- Clamps a release unit to a trap's mesh wall from inside, and shields the animal from cut wire ends.
- Datum: the hatch's hinge line, at its middle.
- The unit's frame lies outside the mesh, 4.0 mm from this plate's outer face. It has 4.9 mm holes at (±60, 13), (−60, 113.5) and (60, 110.5).
- Mesh between them: 2 mm wires at 25.4 mm pitch, upright ones at x = ±50.8 and ±76.2, level ones at heights 1.2, 26.6, 52.0, 77.4, 102.8 and 128.2.
- Cut ends: level wires at x = ±49.4; upright wires at heights 2.6 and 126.8.
- Keep open: 94 mm wide up to height 62, rising to 68 over the middle 40 mm.
- A 48.2 mm round cover passes through at height 97.5.
- The wall is flat from −9.8 to 132.5.
- Push from inside: 50 N on the unit. Wet. 30,000 a year.

If the rivets squeezed the two sheets across a 4 mm gap, the sheets would bend and the joint would work loose. So the plate has four dimples, 4 mm high with 7.4 mm flat tops, that pass between the wires and touch the frame. The rivets then clamp sheet on sheet.

It is 1.2 mm galvanised DX51D, made in a progressive die. It measures 142 × 140 mm and ends within the flat of the wall. An outward push on the unit pulls it against the wires over a wide area.

The opening starts at height 2.6, level with the cut uprights, and its sides cover the ends of the level wires by 2.4 mm. A 51 mm hole leaves 1.4 mm all round the cover.

The part in FreeCAD (millimetres):

```python
"""Backing plate. x and y run from the hinge line's middle; z runs outward from the plate's inner face."""

import FreeCAD as App
import Part
from FreeCAD import Vector

PITCH = 25.4
MESH_D = 2
OVERHANG = 1.4
SET_DOWN = 0.3 * MESH_D  # the welder sinks each line wire this far into the cross wires
MESH_T = 2 * MESH_D - SET_DOWN
ROWS = [23.7 + PITCH * i for i in range(7)]
THIN = 0.6
PLATE = 1
HEAVY = 1.2
BLIND_HOLE = 4.9
HINGE_Z = 22.5
SURROUND_R = 9
UNIT_DEPTH = THIN + MESH_T
UNIT_RIVETS = [(-60, 13), (60, 13), (-60, 113.5), (60, 110.5)]
BACKING_W, BACKING_BOTTOM, BACKING_TOP, DIMPLE_D = 142, -8, 132, 7.4
HATCH_W = 92
HATCH_GAP = 1
OPENING_TOP, ARCH = 62, (20, 68)  # the opening rises to 68 over its middle 40 mm
TIMER_AT = 97.5
COVER_D = 47


def round_corners(solid, radius):
    """Fillet the edges that run along z."""
    upright = [
        e for e in solid.Edges
        if abs(e.BoundBox.ZLength - HEAVY) < 0.01
    ]
    return solid.makeFillet(radius, upright)


def opening(bottom):
    """The way out, from this height up."""
    side = [(HATCH_W / 2 + HATCH_GAP, bottom), (HATCH_W / 2 + HATCH_GAP, OPENING_TOP), ARCH]
    outline = side + [(-x, y) for x, y in reversed(side)]
    wire = Part.makePolygon([Vector(x, y, 0) for x, y in outline + outline[:1]])
    return round_corners(Part.Face(wire).extrude(Vector(0, 0, HEAVY)), PLATE)


plate = Part.makeBox(
    BACKING_W, BACKING_TOP - BACKING_BOTTOM, HEAVY, Vector(-BACKING_W / 2, BACKING_BOTTOM, 0)
)
plate = round_corners(plate, SURROUND_R)
plate = plate.cut(opening(ROWS[0] + OVERHANG - HINGE_Z))
plate = plate.cut(Part.makeCylinder(COVER_D / 2 + 2, HEAVY, Vector(0, TIMER_AT, 0)))

# dimples reach through the mesh, so that the rivets clamp solid sheet
dimples = [
    Part.makeCone(DIMPLE_D / 2 + UNIT_DEPTH, DIMPLE_D / 2, UNIT_DEPTH, Vector(x, y, 0))
    for x, y in UNIT_RIVETS
]
plate = plate.multiFuse([d.translated(Vector(0, 0, HEAVY)) for d in dimples])
for dimple in dimples:
    plate = plate.cut(dimple)

for x, y in UNIT_RIVETS:
    plate = plate.cut(Part.makeCylinder(BLIND_HOLE / 2, HEAVY + UNIT_DEPTH, Vector(x, y, 0)))

result = plate
Part.show(result)
```
